Cables and air hoses on a wine press, single or in pairs and 5 to 10 mm thick in all, must be held clear of flat stainless walls so that water can run off behind them. We need a small mount that keeps such a run straight, tied at two points at least 100 mm apart with common cable ties 4.8 mm wide.

It is fixed for good to walls 3 to 10 mm thick, which can be reached from one side only, and the run should lie at least 10 mm off the wall. The load is just the cables' weight and a tug by hand. On each press one mount turns with the drum, and those outside the covers are hosed down. The yearly number is 100.

An angle of 1.5 mm stainless 304 is enough: a foot 28.75 mm wide that is welded to the wall, and an upright edge 14 mm high that the cable lies along. That edge keeps the run 14 mm off the wall, and since the foot is welded from the front, nothing is needed behind.

The rail is 154 mm long. Two slots in the upright, 130 mm apart, take the ties. Each slot is 8 × 4 mm, so a 4.8 mm tie passes flat with room to thread it. The slots sit 2.5 mm below the upper edge, so the tie's loop is short and pulls the cable firmly down on it. Their corners are rounded by 1.5 mm.

The blank is laser cut with its slots and folded once. Tumbling takes off the burrs, which would otherwise cut into ties and hoses.

The model, in CadQuery:

```python
"""Tie rail."""

import cadquery as cq

SADDLE_L = 24
SADDLE_H = 14
SADDLE_FOOT = 28
SADDLE_T = 1.5
TIE_SLOT = (8, 4)
TIE_PITCH = 130


def bend_radius(t):
    """Inside radius on the brake."""
    return t if t < 3 else {3: 5, 4: 6.5, 5: 8, 6: 12}[t]


def tie_mount(ties):
    """Welded by its foot; the cable lies along its upper edge. x = 0 at the first tie."""
    r = bend_radius(SADDLE_T)
    back, front = -SADDLE_T / 2, SADDLE_T / 2
    mount = (
        cq.Workplane("YZ", origin=(-SADDLE_L / 2, 0, 0))
        .moveTo(back, SADDLE_H)
        .lineTo(back, SADDLE_T + r)
        .tangentArcPoint((front + r, 0), relative=False)
        .lineTo(SADDLE_FOOT, 0)
        .lineTo(SADDLE_FOOT, SADDLE_T)
        .lineTo(front + r, SADDLE_T)
        .tangentArcPoint((front, SADDLE_T + r), relative=False)
        .lineTo(front, SADDLE_H)
        .close()
        .extrude(SADDLE_L + (ties - 1) * TIE_PITCH)
    )
    slots = (
        cq.Workplane("XZ")
        .pushPoints([(k * TIE_PITCH, SADDLE_H - 4.5) for k in range(ties)])
        .rect(*TIE_SLOT)
        .extrude(SADDLE_T, both=True)
        .edges("|Y")
        .fillet(1.5)
    )
    return mount.cut(slots)


result = tie_mount(2)
```
